Design the removable upper wall on the left of a clean-room machine's cabinet. Heights are from the floor, y runs back from the cabinet's front.

Surrounding trim ends at y = 57 and 1,203 and at height 1,483, with a 35° slope at the upper front. The panel below ends at 662. The frame takes M4 screws at y = 110 and 1,150, height 676, and at y = 455 and 1,155, height 1,455.

These pass through the wall: a 20 mm plate (y 156 to 1,084, height 692 to 712); a track tongue (y 738 to 845, height 988 to 1,000); over it lead frames and a sliding guide, from y = 730 to 864 and up to height 1,005; a cable grommet for a 32 mm hole at 680/738; a sensor at 525/1,096. The track's bed begins 3.5 mm behind the wall, y 718 to 860, with its top at height 1,000. No finger may get in over the track.

An outer cover is screwed on at 695/1,455 and 915/1,455, where a frame rail lies behind, and at 95/1,012 and 95/1,042, where nothing does. 300 a year.

A flat wall with many openings is laser work: 1.5 mm DC01, bent and powder coated. The outline keeps 2 mm to the trim all round, which makes it 1,142 mm wide and 817 mm high. So large a sheet is limp, so both upright edges are folded in by 15 mm. The folds stop short of the frame rails.

The track's opening is two overlapping slots. The lower one follows the tongue with 6 mm at each end. The upper one ends at height 1,008, so only 8 mm is open over the tongue: enough for the guide at 1,005 but not for a finger. Beside the tongue 11 mm is open, which lets a slim finger in, but the track's bed stops it 3.5 mm behind the wall. The plate's opening has 2 mm all round.

Four 4.5 mm holes take the panel's own screws. Two more let the cover's upper screws pass through into the rail. At y = 95 there is no steel behind, so two 5.4 mm holes take M4 clinch nuts. The sensor gets a 20 mm hole.

The model, in build123d:

```python
"""Left upper panel. Its face is x = 0."""

import math
from typing import NamedTuple
from build123d import *

RIGHT, REAR, UP = (1, 0, 0), (0, 1, 0), (0, 0, 1)
LEFT = (-1, 0, 0)
FRONT = (0, -1, 0)
ORIGIN, HERE, BOTH = (0, 0, 0), Location(), (-1, 1)
CAP = "ISO4762"
BUTTON = "ISO7380"
SUNK = "ISO10642"
CLEARANCE = {2: 2.4, 3: 3.4, 4: 4.5, 5: 5.5, 6: 6.6, 8: 9, 10: 11, 12: 13.5}
CAP_HEAD = {2: 3.8, 3: 5.5, 4: 7, 5: 8.5, 6: 10, 8: 13, 10: 16, 12: 18}


def facing(point, way, x=None):
    """The place at point whose z axis runs along way."""
    return Location(Plane(point, z_dir=way, x_dir=x))


def grid(xs, ys, zs):
    xs, ys, zs = ([v] if isinstance(v, (int, float)) else v for v in (xs, ys, zs))
    return [(x, y, z) for x in xs for y in ys for z in zs]


def pair(apart, middle=0):
    return (middle - apart / 2, middle + apart / 2)


class Screws(NamedTuple):
    """One screwed joint. The heads bear at seats, sink under the face; grip is the thickness that they clamp. On moving bodies they are set in thread locker."""

    size: int
    length: float
    grip: float
    seats: tuple
    sink: float
    head: str

    def at(self, *places):
        return self._replace(seats=tuple(place * seat for place in places for seat in self.seats))


def screws(size, length, grip, way, points, sink=0, head=CAP):
    return Screws(size, length, grip, tuple(facing(point, way) * Pos(0, 0, -sink) for point in points), sink, head)


WAY_D = 32
HALF = 560
DEPTH = 1260
SHOULDER = 1290
ROOF = 1540
CROWN = 1580
SLOPE = 35  # degrees, at the upper front
SLOPE_Y = (ROOF - SHOULDER) / math.tan(math.radians(SLOPE))
SHEET, SEAM = 1.5, 2
TUBE = 50
WIDE_TUBE = 100
FRAME_WAIST = 692
FRAME_TOP = CROWN - SHEET - TUBE
RAFTER_RISE = 245
TOP_RAIL_Y = (SHEET + TUBE + RAFTER_RISE / math.tan(math.radians(SLOPE)), DEPTH - SHEET - TUBE)
WAY_Y = 680
WAY_Z = 738
BAND = 57
PANEL_LIP = 15
PANEL_Y = (BAND + SEAM, DEPTH - BAND - SEAM)
PANEL_SEAM = 663
TRACK_SLOT, TONGUE_SLOT = ((725, 868), (997, 1008)), ((732, 851), (985, 1000))  # y and z: 8 stays open over the tongue, which stops a finger
SENSOR_HOLE = 20  # round the sensor


def cover_screws(way, points):
    return screws(4, 8, SHEET, way, points, head=BUTTON)


def side_screws(points):
    """Cover screws at (y, z), on the right and on the left."""
    return {side: cover_screws((side, 0, 0), [(side * HALF, y, z) for y, z in points]) for side in BOTH}


UPPER_PANEL_SCREWS = side_screws([(y, 676) for y in pair(1040, DEPTH / 2)] + [(y, 1455) for y in pair(700, sum(TOP_RAIL_Y) / 2)])


def shoulder_line(inset, front=0):
    """Where the slope, set in by inset, meets a front face and the roof."""
    rise, shift = math.tan(math.radians(SLOPE)), inset * math.tan(math.radians(SLOPE / 2))
    top = (SLOPE_Y + shift, ROOF - inset)
    return [(front + inset, top[1] - rise * (top[0] - front - inset)), top]


CHASSIS_Y = (156, 1084)
CHASSIS_T = 20
CHASSIS_TOP = FRAME_WAIST + CHASSIS_T
SHELF_Z = 1089
FENCE_Y, FENCE = (340, 710), (20, 14)
SHELF_GROMMET = (14, 10)  # hole and bore
HOUSING_TOP = 1346
UNLOADER_STAY, CLINCH_HOLE = ((790, 1060), 24), 5.4  # for the right wall's cover; a clinch nut's hole
UNLOADER_STAY_SCREWS = screws(4, 8, SHEET, RIGHT, grid(HALF + SHEET, pair(200, sum(UNLOADER_STAY[0]) / 2), HOUSING_TOP - 15), head=BUTTON)
LOADER_Y = (60, 1090)
LOADER_BAND = (990, 1064)
LOADER_STAY_SCREWS = screws(4, 8, 2 * SHEET, LEFT, grid(-HALF - SHEET, pair(220, sum(TOP_RAIL_Y) / 2), 1455), head=BUTTON)
BAND_TAB = 50  # the outer cover's tab, screwed on at y = 95
BAND_SCREWS = screws(4, 8, SHEET, LEFT, grid(-HALF - SHEET, LOADER_Y[0] + BAND_TAB - 15, pair(30, sum(LOADER_BAND) / 2)), head=BUTTON)
CLINCHED_SCREWS = {-1: BAND_SCREWS, 1: UNLOADER_STAY_SCREWS}


def span(size):
    return pair(size) if isinstance(size, (int, float)) else tuple(sorted(size))


def block(x, y, z, r=0, along=Axis.Z, mode=Mode.ADD):
    """A box, with radius r on the edges along one axis."""
    (x0, x1), (y0, y1), (z0, z1) = span(x), span(y), span(z)
    box = Solid.make_box(x1 - x0, y1 - y0, z1 - z0, Plane((x0, y0, z0)))
    add(box.fillet(r, box.edges().filter_by(along)) if r else box, mode=mode)


def pocket(x, y, z, r=0, along=Axis.Z):
    block(x, y, z, r, along, Mode.SUBTRACT)


def boss(d, length, *points, way=UP, mode=Mode.ADD):
    add([Solid.make_cylinder(d / 2, length, Plane(point, z_dir=way)) for point in points or [ORIGIN]], mode=mode)


def bore(d, depth, *points, way=UP):
    boss(d, depth, *points, way=way, mode=Mode.SUBTRACT)


def outline(points):
    """A sketch through (u, v) or (u, v, corner radius)."""
    with BuildSketch() as sketch:
        with BuildLine():
            Polyline(*(point[:2] for point in points), close=True)
        make_face()
        for u, v, r in (point for point in points if len(point) == 3):
            fillet(sketch.vertices().sort_by_distance((u, v, 0))[0], r)
    return sketch.sketch


def prism(sketch, x=None, y=None, z=None, mode=Mode.ADD):
    """A sketch extruded along the axis that is given; it is drawn in the other two, in their order."""
    lo, hi = span(x or y or z)
    plane, way = (Plane.YZ.offset(lo), RIGHT) if x else (Plane.XZ.offset(-lo), REAR) if y else (Plane.XY.offset(lo), UP)
    extrude(plane * sketch, amount=hi - lo, dir=way, mode=mode)


def folded(points, t=SHEET, r=None):
    """The section of a sheet that lies to the left of a path, bent at an inside radius of r or one thickness."""
    path, r = [Vector(*point) for point in points], r or t
    ways = [(b - a).normalized() for a, b in zip(path, path[1:])]
    near, far = [], []
    for point, a, b in zip(path, ways[:1] + ways, ways + ways[-1:]):
        other = point + Vector(-a.Y - b.Y, a.X + b.X) * (t / (1 + a.dot(b)))
        turn = a.cross(b).Z
        radii = ((), ()) if abs(turn) < 1e-6 else ((r + t,), (r,)) if turn > 0 else ((r,), (r + t,))
        near.append((point.X, point.Y, *radii[0]))
        far.append((other.X, other.Y, *radii[1]))
    return outline(near + far[::-1])


def flange(start, end, out, up, high, t=SHEET):
    """An edge flange on the outer corner from start to end, with a relief at each end. It stands along up; out points off the sheet."""
    plane = Plane(start, x_dir=out, z_dir=Vector(out).cross(Vector(up)))
    run, relief = Vector(end) - Vector(start), 2 * t + 0.5
    way = run.normalized()
    extrude(plane * outline([(-2 * t, 0), (0, 0), (0, t), (-2 * t, t)]), amount=run.length, dir=way, mode=Mode.SUBTRACT)
    extrude(Pos(way * relief) * (plane * folded([(-3 * t, 0), (0, 0), (0, high)], t)), amount=run.length - 2 * relief, dir=way)


def drill(*joints, at=HERE):
    """Clearance holes, counterbores and countersinks for these screws, in a piece that lies at at."""
    tools = []
    for s in joints:
        for seat in s.seats:
            plane, d = Plane(at.inverse() * seat), CLEARANCE[s.size]
            tools.append(Solid.make_cylinder(d / 2, s.grip, plane.offset(-s.grip)))
            if s.sink:
                tools.append(Solid.make_cylinder((CAP_HEAD[s.size] + (1 if s.size > 3 else 0.5)) / 2, s.sink, plane))
            if s.head == SUNK:
                deep = 1.12 * s.size - d / 2
                tools.append(Solid.make_cone(d / 2, 1.12 * s.size, deep, plane.offset(-deep)))
    add(tools, mode=Mode.SUBTRACT)


side = -1

sheet, foot, top = (-side * SHEET, 0), PANEL_SEAM + 1, ROOF - PANEL_Y[0]
with BuildPart() as panel:
    prism(outline([(PANEL_Y[0], foot), *shoulder_line(PANEL_Y[0]), (PANEL_Y[1], top), (PANEL_Y[1], foot)]), x=sheet)
    for y, out, end in zip(PANEL_Y, (FRONT, REAR), (1200, FRAME_TOP - WIDE_TUBE - 2)):
        flange(*grid(0, y, (FRAME_WAIST + 2, end)), out, (-side, 0, 0), PANEL_LIP)
    for slot in (TRACK_SLOT, TONGUE_SLOT):
        pocket(sheet, *slot, 2, Axis.X)
    pocket(sheet, (CHASSIS_Y[0] - 2, CHASSIS_Y[1] + 2), (FRAME_WAIST - 2, CHASSIS_TOP + 2), 1, Axis.X)
    bore(WAY_D, SHEET, (0, WAY_Y, WAY_Z), way=(-side, 0, 0))
    drill(UPPER_PANEL_SCREWS[side], at=Pos(side * HALF, 0, 0))
    bore(SHELF_GROMMET[0] if side > 0 else SENSOR_HOLE, SHEET, (0, sum(FENCE_Y) / 2, SHELF_Z + FENCE[1] / 2), way=(-side, 0, 0))
    bore(CLINCH_HOLE, SHEET, *[(0, seat.position.Y, seat.position.Z) for seat in CLINCHED_SCREWS[side].seats], way=(-side, 0, 0))
    if side < 0:
        drill(LOADER_STAY_SCREWS, at=Pos(-HALF, 0, 0))

result = panel.part
```
